Safety fencing round a machine stands on square steel posts, and each post needs a foot to fix it to a concrete floor.

Most posts are 50 mm square with a 2.5 mm wall, and the fence's top is 1,550 mm above the floor. Two short ones are 40 mm square with a 4 mm wall. One foot should serve both. The posts are welded on, centred.

The site uses M12 chemical anchors with washers 22.5 mm across. A socket must fit over each nut beside the post. Reckon with someone leaning on a single post with 300 N at a height of 1.2 m. Floors are hosed down now and then, and water must not stay inside a post.

Each machine takes 26, so we need 1,040 a year.

One flat plate serves both posts, because they are welded on and need no socket of their own size. It is 120 mm square and 8 mm thick, laser-cut from S235, with 8 mm corner radii.

Leaning gives 300 × 1.2 = 360 N m. The plate tips about its edge, 102 mm from the far anchors, so each of those two pulls with 360 / (2 × 0.102) = 1.8 kN. The same 3,530 N presses on the plate's opposite edge, 35 mm outside the post's face. The stress is highest there: 3,530 × 35 / (120 × 8² / 6) = 97 MPa, comfortable for mild steel.

The four 13.5 mm holes lie 84 mm apart, toward the corners. There the washers clear the post's welds, and a socket fits over the nuts. A fifth hole of the same size in the middle drains the post. The plate lies flat on the floor, which would shut this hole by itself, so a slot 8 mm wide runs through the plate from the hole to the middle of one side. The post's weld must stop on both sides of the slot and leave it open. The plate is 112 mm wide at that face of the post, and the stress there rises to 3,530 × 35 / (112 × 8² / 6) = 103 MPa, which is still comfortable.

The holes and the slot are cut with the outline, so at 1,040 a year each foot takes a single operation before its edges are broken.

CAD program (build123d, mm):

```python
"""Fence foot."""

from build123d import *

POST_FOOT, POST_FOOT_T, POST_ANCHORS, POST_DRAIN = 120, 8, 84, 8
CLEAR = {3: 3.4, 4: 4.5, 5: 5.5, 6: 6.6, 8: 9, 10: 11, 12: 13.5, 16: 17.5, 20: 22, 24: 26}  # ISO 273, medium
CUT = Mode.SUBTRACT


def grid(dx, dy, middle=(0, 0)):
    return [(middle[0] + x, middle[1] + y) for x in (-dx / 2, dx / 2) for y in (-dy / 2, dy / 2)]


with BuildPart() as foot:
    with BuildSketch():
        RectangleRounded(POST_FOOT, POST_FOOT, 8)
        with Locations((0, 0), *grid(POST_ANCHORS, POST_ANCHORS)):
            Circle(CLEAR[12] / 2, mode=CUT)  # four anchors; the middle hole drains the post
        Rectangle(POST_FOOT, POST_DRAIN, align=(Align.MIN, Align.CENTER), mode=CUT)  # the water's way out to the plate's edge, as the floor shuts the hole
    extrude(amount=POST_FOOT_T)

result = foot.part
```
